Two lift rotors of a drone sit at the ends of a boom under the left wing. Something must hold the boom's middle tube to the wing. 100 a year.

Datum: x from the centreline, y aft, z from the wing's chord plane, in mm.

- The tube is 38 across, along y at x 654, z -35.
- Four M5 cap screws go up into the wing at x 628 and 680, y 104 and 318. Front screws are 25 long, rear ones 35; each must enter the wing by about 10.
- The wing's underside is curved: about z -14 at y 104 and -5 at y 318. Its profile is supplied.
- Two 18 mm round plugs pass from wing to tube at y 205 and 235.
- The rotors are at y -450 and 770. The worst case is 145 N up on one and 45 N on the other.
- It lies in the rotors' wash, in rain and sun.

With 145 N at the front and 45 N at the rear, the moment about the screws' middle is 145 x 0.661 - 45 x 0.559 = 71 N m. Over 214 mm of screw spacing, less the shared lift, the rear pair is pulled by about 235 N, or 118 N per screw. PA12 stands that, and powder printing follows the wing's curve without a tool. The piece is painted.

The tube is held over a long length, y 44 to 392, in a ring with 1.9 mm walls and a 38.2 mm bore for the bond. A pylon 31 mm wide rises from it to the wing. Four pockets leave it 2.5 mm side walls. They go right down to the tube, so over 214 of the 348 mm the ring is open at the top, 26 mm wide, and there the bond holds three quarters of the tube's girth.

At each screw pair a cross block, 66 mm wide, reaches out to the screws. Their heads all seat at z -29. The block is about 15 mm thick in front and 24 mm at the rear, which suits the two screw lengths. Two 18.2 mm holes let the plugs through to the tube.

The model, in build123d:

```python
"""Left saddle."""

import math
from functools import cache
from typing import NamedTuple
from build123d import *

PLAY = 0.2  # of a tube or tab in a laser-cut or printed hole


class Planform(NamedTuple):
    lead: float  # y of the leading edge on the centreline
    lead_sweep: float
    trail: float
    trail_sweep: float
    thick: float  # of the chord
    camber: float
    hinge_z: float  # hinge line over the chord plane
    flap: tuple  # span of the control surface
    link: float  # station of its pushrod


WING_Z = 455
TIP = 1880
WING = Planform(5, 0.048, 452, -0.067, 0.125, 0.03, 4.5, (1090, TIP), 1420)
SKIN = 1
BOOM_X = 654
BOOM_Z = 420
BOOM_SLEEVE_D = 38
BOOM_WIRE_Y = (205, 235)
SADDLE = (44, 392)
SADDLE_BOLTS = [(BOOM_X + x, y) for y in (104, 318) for x in (-26, 26)]
SADDLE_BOLT_Z = BOOM_Z + 6  # under their heads
BOOM_PLUG = (18, 9, 26)  # diameter, and length of plug and socket


def curve(point, start, end, steps):
    """A spline through point(t), with its true direction at both ends."""
    step, near = (end - start) / steps, (end - start) * 1e-5
    ways = [(point(start + near) - point(start)) * (step / near), (point(end) - point(end - near)) * (step / near)]
    return Edge.make_spline([point(start + k * step) for k in range(steps + 1)], ways, parameters=list(range(steps + 1)), scale=False)


def closed(*parts):
    """A wire through edges and points, with straight lines where they don't meet."""
    ends = [(p.start_point(), p.end_point()) if isinstance(p, Edge) else (Vector(p), Vector(p)) for p in parts]
    edges = []
    for part, (_, end), (start, _) in zip(parts, ends, ends[1:] + ends[:1]):
        edges += [part] if isinstance(part, Edge) else []
        edges += [Edge.make_line(end, start)] if (start - end).length > 1e-5 else []
    return Wire(edges)


def rod(place, d, start, end):
    """A cylinder along the Z of a place."""
    return Solid.make_cylinder(d / 2, end - start, Plane(place).offset(start))


AFT = Rot(-90, 0, 0)


def foil(plan, chord, u, inset=0):
    """A point (aft, up) of the section: u is 0 at the nose, 1 and -1 at the upper and lower trailing edge."""
    def outer(u):
        s = u * u
        half = 5 * plan.thick * (0.2969 * abs(u) - 0.126 * s - 0.3516 * s**2 + 0.2843 * s**3 - 0.1036 * s**4)
        return Vector(chord * s, chord * 4.8 * plan.camber * s * (1 - s) * (1 - 0.35 * s) + math.copysign(chord * half + SKIN * s, u))

    way = (outer(u + 1e-6) - outer(u - 1e-6)).normalized()
    return outer(u) + Vector(way.Y, -way.X) * inset


def lead(plan, x):
    return plan.lead + plan.lead_sweep * x


def chord(plan, x):
    return plan.trail + plan.trail_sweep * x - lead(plan, x)


def foil_point(plan, x, u, inset=0):
    p = foil(plan, chord(plan, x), u, inset)
    return Vector(x, lead(plan, x) + p.X, p.Y)


def foil_wire(point, end=1):
    return closed(curve(point, -end, 0, 14), curve(point, 0, end, 14))


def panel_body(plan, start, end, inset=0, share=1):
    """The panel as a solid, inset under its skin and cut off at a share of the chord."""
    return Solid.make_loft([foil_wire(lambda u: foil_point(plan, x, u, inset), math.sqrt(share)) for x in (start, end)], True)


@cache
def make_left_saddle():
    """Holds the boom sleeve under the wing; about the wing's chord plane."""
    start, end = SADDLE
    axis, lift = Pos(BOOM_X, 0, BOOM_Z - WING_Z), SADDLE_BOLT_Z - BOOM_Z
    with BuildPart() as saddle:
        add(rod(axis * AFT, BOOM_SLEEVE_D + 4, start, end))
        with BuildSketch(axis):
            with Locations((0, (start + end) / 2 + 4)):
                SlotOverall(end - start - 14, 31, rotation=90)
        extrude(amount=WING_Z - BOOM_Z - 1.5)
        with BuildSketch(axis * Pos(0, 0, lift)):
            with Locations(*[(0, y) for _, y in SADDLE_BOLTS[::2]]):
                SlotOverall(SADDLE_BOLTS[1][0] - SADDLE_BOLTS[0][0] + 14, 14)
        extrude(amount=WING_Z - SADDLE_BOLT_Z - 1.5)
        with BuildSketch(axis):
            for front, back in ((start + 18, SADDLE_BOLTS[0][1] - 10), (SADDLE_BOLTS[0][1] + 10, BOOM_WIRE_Y[0] - 12), (BOOM_WIRE_Y[1] + 12, SADDLE_BOLTS[-1][1] - 10), (SADDLE_BOLTS[-1][1] + 10, end - 22)):
                with Locations((0, (front + back) / 2)):
                    RectangleRounded(26, back - front, 6)
        extrude(amount=40, mode=Mode.SUBTRACT)
        add(panel_body(WING, BOOM_X - 50, BOOM_X + 50, -0.1), mode=Mode.SUBTRACT)
        add(rod(axis * AFT, BOOM_SLEEVE_D + PLAY, start - 1, end + 1), mode=Mode.SUBTRACT)
        for spot in SADDLE_BOLTS:
            add(rod(Pos(*spot), 5.5, -60, 0), mode=Mode.SUBTRACT)
        add([rod(axis * Pos(0, y), BOOM_PLUG[0] + PLAY, 0, 40) for y in BOOM_WIRE_Y], mode=Mode.SUBTRACT)
    return saddle.part


result = make_left_saddle()
```
